- Half of a toy rover's split wheel. A child plugs it to its counterpart as a disc, or shifted along the seam to make hooks.
- Datum: disc centre on the seam; x along the seam; z = 0 at the inner face, outward positive (mm).
- Counterpart: three rings at x −19.5, 0 and 19.5; bore 7.6, outside 11, z 0 to 6.25. It shifts in steps of 19.5, up to two, and must stay on by friction.
- Axle: a 4.52 square peg, 12.1 long, with 0.4 barbs on two sides that catch 10.55 from its shoulder. It may enter at any of the three places, in any quarter turn.
- Tread: soft, 10.4 wide, inner radius 29.65 unstretched, with 3 mm hooks round both rim ends; 68 across when fitted.
- Load: 0.4 N m.
- Quantity: 200,000 a year, four per rover.

Children will part these halves often, so I choose ABS, which is tough and stiff at thin walls. It is moulded as a dished half disc, with slides for the rim and for the openings at the seam.

- Three pins, 7.4 mm across, stand on the seam 19.5 mm apart and enter the rings with 0.2 mm of play. Each has a 4.6 mm square socket, which leaves 1.4 mm of wall at the flats. A window from the seam gives the barbs a ledge on all four sides.
- Both end pins have two rounded ribs, 0.16 mm over the ring's bore, which spring it slightly oval. At every shift at least one end pin stands in a ring, so there is always grip.
- The face is 1.4 mm thick and the rim 1.3 mm at radius 29.9. A lip and a bead keep the tread from sliding off, and notches at the rim's ends take its hooks.
- The face also has a curved slot, 4.2 mm wide.

CAD program (FreeCAD, mm):

```python
"""Slotted half."""

import FreeCAD as App
import Part
from FreeCAD import Vector
from math import atan2, cos, radians, sin, tan

RIB = 1.1
DRAFT, SLIM = 1, 0.6  # degrees: walls; bosses, ribs and bores
LAND = 2.8
PEG, PEG_CORNER = 4.6, 1  # width and corner radius of the square sockets
PEG_CATCH = 10.3
PEG_L = 12.1
BARB = 0.4
STATION = 19.5  # between the three pins, rings and axle sockets on a seam
WHEEL_W, FACE_T, RIM_R, RIM_T, LIP_R, FACE_R = 14, 1.4, 29.9, 1.3, 30.6, 28.3
LIP_Z, EDGE_Z, STEP_Z, SEAM = 10.8, 12.2, 6.3, 0.1
BEAD_Z = 2.4  # a bead on the rim's inner edge lies under the tread
LOBE_D, RING_BORE, RING_D = 8.6, 7.6, 11
RING_PLAY, RING_GRIP, GRIP_RIB_L, GRIP_RIB_R = 0.2, 0.16, 2.2, 1.5  # the pins slide in the rings; two rounded ribs on each end pin spring a ring oval
SLOT_R, SLOT_W, SLOT_FROM, SLOT_TO, SLOT_FOOT, EYE_AT, EYE_D = 21, 4.2, 60, 150, 4, 30, 3.6
HOOK_R = 25.5
HOOK_T = 3


def polar(r, angle, about=(0, 0)):
    return about[0] + r * cos(radians(angle)), about[1] + r * sin(radians(angle))


def lean(height, draft=DRAFT):
    return abs(height) * tan(radians(draft))


def rect(x0, x1, y0, y1, r=0):
    return [(x0, y0, r), (x1, y0, r), (x1, y1, r), (x0, y1, r)]


def square(side, r=0):
    return rect(-side / 2, side / 2, -side / 2, side / 2, r)


def contour(points, inset=0.0):
    """The closed line through (x, y) or (x, y, corner radius), moved inward by inset."""
    spots = [Vector(p[0], p[1], 0) for p in points]
    sense = 1 if sum(a.cross(b).z for a, b in zip(spots, spots[1:] + spots[:1])) > 0 else -1
    corners = []
    for point, before, spot, after in zip(points, spots[-1:] + spots, spots, spots[1:] + spots[:1]):
        a, b = (spot - before).normalize(), (after - spot).normalize()
        turn = atan2(a.cross(b).z, a.dot(b))
        tip = spot + Vector(-a.y - b.y, a.x + b.x, 0) * (sense * inset / (1 + a.dot(b)))
        if len(point) > 2 and point[2]:
            r = max(point[2] - inset * sense * (1 if turn > 0 else -1), 0.2)
            leg = r * tan(abs(turn) / 2)
            corners.append((tip - a * leg, tip + (b - a).normalize() * (r / cos(turn / 2) - r), tip + b * leg))
        else:
            corners.append((tip,))
    edges = []
    for corner, following in zip(corners, corners[1:] + corners[:1]):
        if len(corner) == 3:
            edges.append(Part.Arc(*corner).toShape())
        edges.append(Part.LineSegment(corner[-1], following[0]).toShape())
    return Part.Wire(edges)


def stack(outline, *levels):
    """A solid through (z, inset) levels of an outline: its drafts and chamfers. The outline is points, or a function of the inset."""
    wires = []
    for z, inset in levels:
        wire = outline(inset) if callable(outline) else contour(outline, inset)
        wires.append(wire.translated(Vector(0, 0, z)))
    return Part.makeLoft(wires, True, True)


def drafted(outline, z0, z1, draft=DRAFT):
    """A pad or pocket that has the outline at z0 and narrows toward z1."""
    return stack(outline, (z0, 0), (z1, lean(z1 - z0, draft)))


def straight(points, z0, z1):
    return Part.Face(contour(points).translated(Vector(0, 0, z0))).extrude(Vector(0, 0, z1 - z0))


def across(points, x0, x1):
    """A side view (y, z) carried across from x0 to x1."""
    corners = [Vector(x0, y, z) for y, z in points]
    return Part.Face(Part.makePolygon(corners + corners[:1])).extrude(Vector(x1 - x0, 0, 0))


def turned(points, arc=360, start=0):
    """A section (r, z) revolved about z."""
    corners = [Vector(*polar(r, start), z) for r, z in points]
    return Part.Face(Part.makePolygon(corners + corners[:1])).revolve(Vector(0, 0, 0), Vector(0, 0, 1), arc)


def post(d, z0, z1, at=(0, 0), draft=SLIM, start=0):
    """A round boss or hole that is d across at z0 and narrows toward z1."""
    section = [(0, z0), (d / 2, z0), (d / 2 - lean(z1 - z0, draft), z1), (0, z1)]
    return turned(section, start=start).translated(Vector(*at, 0))


def boss(d, z0, z1, at=(0, 0), start=0):
    """A round boss that is d across at its tip z1 and widens toward its root z0."""
    return post(d + 2 * lean(z1 - z0, SLIM), z0, z1, at, start=start)


def socket(points, mouth, floor, lead=0.3, land=LAND):
    """A square hole with a lead-in. It has its size over the land at its floor, and draft from there to the mouth."""
    way, relief = 1 if floor > mouth else -1, abs(floor - mouth) - land - lead
    return stack(points, (mouth, -lead - lean(relief, SLIM)), (mouth + way * lead, -lean(relief, SLIM)), (floor - way * land, 0), (floor, 0))


STATIONS = [(k * STATION, 0) for k in (-1, 0, 1)]
WHEEL_INSIDE = WHEEL_W - FACE_T


def half_wheel():
    """The dished half disc at +y that both wheel halves start from."""
    inner, slope = RIM_R - RIM_T, lean(LIP_Z)
    half = turned([(0, WHEEL_INSIDE), (inner - 1.2, WHEEL_INSIDE), (inner - slope, WHEEL_INSIDE - 1.2), (inner, 0),
                   (RIM_R - slope, 0), (LIP_R, BEAD_Z / 2), (LIP_R, BEAD_Z - 0.1), (RIM_R - lean(LIP_Z - BEAD_Z), BEAD_Z), (RIM_R, LIP_Z),
                   (LIP_R, LIP_Z), (LIP_R, EDGE_Z), (FACE_R, WHEEL_W), (STATION / 2 + 1.5, WHEEL_W), (STATION / 2 + 0.5, WHEEL_W + 0.8),
                   (STATION / 2 - 0.5, WHEEL_W + 0.8), (STATION / 2 - 1.5, WHEEL_W), (0, WHEEL_W)], 180)
    # Wall along the seam, and ribs square to it that slope down to the stations
    half = half.fuse(drafted(rect(-inner - 0.3, inner + 0.3, -1, SEAM + RIM_T + 0.1), WHEEL_INSIDE + 0.2, STEP_Z, SLIM))
    for x, _ in STATIONS:
        reach = ((inner + 0.5) ** 2 - (abs(x) + 0.3) ** 2) ** 0.5
        web = drafted(rect(x - RIB / 2 - 0.1, x + RIB / 2 + 0.1, 1, reach), WHEEL_INSIDE - 0.1, 1, SLIM)
        web = web.cut(across([(0, 0), (11.5, 0), (RING_D / 2 + 0.5, 4), (0, 4)], x - RIB, x + RIB))
        web = web.fuse(drafted(rect(x - RIB / 2 - 0.1, x + RIB / 2 + 0.1, 1, reach - 2), WHEEL_INSIDE + 0.1, WHEEL_INSIDE - 0.1, SLIM))
        half = half.fuse(web)
    # Room for the tread's hooks
    for side in (-1, 1):
        half = half.cut(drafted(rect(side * HOOK_R, side * (LIP_R + 1), -2, SEAM + HOOK_T), 0, STEP_Z, SLIM))
        half = half.cut(straight(rect(side * RIM_R, side * (LIP_R + 1), -2, 4.5), LIP_Z - 0.1, WHEEL_W))
    return half.removeSplitter()


def wheel_slot(inset):
    """The curved slot, or with a negative inset the wall round it."""
    w = SLOT_W / 2 - inset
    middle = (SLOT_FROM + SLOT_TO) / 2
    ends = [[Vector(*p, 0) for p in (polar(SLOT_R - side * w, at), polar(w, at - side * 90, polar(SLOT_R, at)), polar(SLOT_R + side * w, at))]
            for at, side in ((SLOT_FROM, 1), (SLOT_TO, -1))]
    arcs = [Part.Arc(*ends[0]), Part.Arc(ends[0][2], Vector(*polar(SLOT_R + w, middle), 0), ends[1][0]),
            Part.Arc(*ends[1]), Part.Arc(ends[1][2], Vector(*polar(SLOT_R - w, middle), 0), ends[0][0])]
    return Part.Wire([arc.toShape() for arc in arcs])


def wheel_openings():
    eye = EYE_D / 2
    hole = turned([(0, WHEEL_W), (eye + 0.8, WHEEL_W), (eye + 0.1, WHEEL_W - 0.7), (eye, STEP_Z + 1.2), (0, STEP_Z + 1.2)])
    return [stack(wheel_slot, (WHEEL_W, -0.9), (WHEEL_W - 0.8, -0.1), (SLOT_FOOT, 0.02)),
            hole.translated(Vector(*polar(SLOT_R, EYE_AT), 0))]


def slotted_seam(top=WHEEL_W + 1):
    """What lies before the slotted half's seam, which leans out toward the face."""
    return drafted(rect(-40, 40, -10, SEAM + lean(WHEEL_W + 1, SLIM)), 0, top, SLIM)


def catch_windows():
    """From the seam into each lobe: the peg's barbs catch on its floor, whichever way the peg is turned"""
    r, depth = PEG / 2 + BARB + 0.4, LOBE_D / 2 + 1
    plan = straight([(-r - lean(depth), -depth), (r + lean(depth), -depth), (r - lean(r), r, r - 0.1), (lean(r) - r, r, r - 0.1)], 0, WHEEL_W)
    side = [(-depth, PEG_CATCH - lean(depth)), (depth, PEG_CATCH + lean(depth)), (depth, PEG_L + 0.3 - lean(depth)), (-depth, PEG_L + 0.3 + lean(depth))]
    window = plan.common(across(side, -depth, depth))
    return [window.translated(Vector(*at, 0)) for at in STATIONS]


pin, crest = (RING_BORE - RING_PLAY) / 2, (RING_BORE + RING_GRIP) / 2
half = half_wheel()
half = half.fuse(stack(wheel_slot, (WHEEL_INSIDE + 0.1, -RIB - 0.2), (SLOT_FOOT, -RIB)))
half = half.fuse(boss(EYE_D + 2 * RIB, WHEEL_INSIDE + 0.1, STEP_Z, polar(SLOT_R, EYE_AT), start=60))
for opening in wheel_openings():
    half = half.cut(opening)
half = half.cut(stack(wheel_slot, (SLOT_FOOT, -RIB), (0, -RIB - 0.1)))
# The seam's face, and room for the other half's rings
half = half.cut(slotted_seam())
for at in STATIONS:
    half = half.cut(boss(RING_D + 0.5, 0, STEP_Z, at, start=-90))
half = half.removeSplitter()
# Three lobes, each a pin with a square socket for the axle
for at in STATIONS:
    stub = turned([(0, 0), (pin - 0.25, 0), (pin - lean(STEP_Z - 0.4), 0.4), (pin, STEP_Z), (0, STEP_Z)])
    half = half.fuse(post(LOBE_D, WHEEL_W, STEP_Z, at, DRAFT, start=90))
    half = half.fuse(stub.translated(Vector(*at, 0)))
half = half.removeSplitter()
for at in STATIONS:
    half = half.cut(socket(square(PEG, PEG_CORNER), 0, PEG_CATCH + 0.1, 0.15).translated(Vector(*at, 0)))
for window in catch_windows():
    half = half.cut(window)
# Ribs on both end pins, square to the seam: in every setting one of these pins at least stands in a ring
start = STEP_Z - GRIP_RIB_L
section = [(0, start - 1), (GRIP_RIB_R - 0.45, start - 1), (GRIP_RIB_R - lean(GRIP_RIB_L), start), (GRIP_RIB_R, STEP_Z), (0, STEP_Z)]
grip_rib = turned(section, 120, -60).translated(Vector(crest - GRIP_RIB_R, 0, 0))
for at in (STATIONS[0], STATIONS[-1]):
    for angle in (90, 270):
        half = half.fuse(grip_rib.rotated(Vector(0, 0, 0), Vector(0, 0, 1), angle).translated(Vector(*at, 0)))

result = half.removeSplitter()
Part.show(result)
```
